On the roof of our sewer crawler stands an air valve, through which the fitters put the closed machine under pressure for its leak test. The valve holds the air by itself. What is missing is something that keeps grit and sewage out of its mouth and off the first turns of its thread between tests.

The valve's stem is aluminium, with an M8 x 1 outside thread on its last 8 mm. Below the thread the stem is plain. Nothing stands beside the thread.

The part is removed and refitted by hand, with wet gloves and without a tool, and should survive a knock against the pipe's crown. Plan for 50 a year.

This is a screw cap for fingers, so grip sets the outside and the stem sets the inside. I turn it from 14 mm 6061 bar and anodise it black, with the thread masked. Aluminium on an aluminium stem forms no galvanic pair in sewage.

The M8 x 1 thread is 5.5 mm deep, with 2 mm of run-out for the tap. With 5 mm of stem inside, five turns engage, and it comes off quickly. The cap is 10 mm high, so 2.5 mm of metal stay above the bore to take knocks.

The metal alone would tighten against nothing: the stem's end stays 2.5 mm short of the bore's floor, so sewage could creep up the thread to the valve's mouth, and the cap could shake loose. So a flat NBR ring, 7 mm outside, 4 mm inside and 3 mm thick, is glued to the bore's floor after anodising; at five turns the stem squeezes it by 0.5 mm. The ring is a piece of its own, and the model shows only the metal. The ring shuts the mouth but not the thread below it, so the cap's thread is also filled with waterproof silicone grease at each refitting, to keep grit and sewage off the stem's first turns.

A smooth 14 mm cap would slip in a wet glove. Eight flutes, milled with a 5 mm cutter to a depth of 0.6 mm, run 6 mm down from the top. Where they pass the thread, 2.4 mm of wall remain. Both rims have 1 mm chamfers, so no sharp edge meets the glove.

The model, in OpenSCAD:

```openscad
// Valve cap.

$fn = 96;
eps = 0.01;

RUN_OUT = 2;  // pitches of drilled hole under a blind thread
VALVE_D = 8;
VALVE_CAP_D = 14;
VALVE_CAP_H = 10;
// M8 x 1
VALVE_PITCH = 1;
VALVE_CAP_THREAD = 5.5;
VALVE_CAP_CHAMFER = 1;
CAP_FLUTE_D = 5;
CAP_FLUTE_DEPTH = 0.6;
CAP_FLUTE_L = 6;
CAP_FLUTES = 8;

// Places on a bolt circle.
module circle_of(diameter, count, z, start = 0) {
    for (k = [0 : count - 1])
        rotate([0, 0, start + 360 * k / count])
            translate([diameter / 2, 0, z])
                children();
}

module drill(diameter, depth) {
    translate([0, 0, -depth])
        cylinder(d = diameter, h = depth + eps);
}

module counterbore(diameter, height) {
    translate([0, 0, -eps])
        cylinder(d = diameter, h = height + eps);
}

module chamfered_cylinder(r, h, c) {
    rotate_extrude()
        polygon([[0, 0], [r - c, 0], [r, c], [r, h - c], [r - c, h], [0, h]]);
}

module cap() {
    difference() {
        chamfered_cylinder(VALVE_CAP_D / 2, VALVE_CAP_H, VALVE_CAP_CHAMFER);
        circle_of(VALVE_CAP_D + CAP_FLUTE_D - 2 * CAP_FLUTE_DEPTH, CAP_FLUTES, VALVE_CAP_H)
            drill(CAP_FLUTE_D, CAP_FLUTE_L);
        counterbore(VALVE_D, VALVE_CAP_THREAD);
        counterbore(VALVE_D - VALVE_PITCH, VALVE_CAP_THREAD + RUN_OUT * VALVE_PITCH);  // an NBR ring, 7 x 4 x 3 thick, is glued to its floor
    }
}

cap();
```
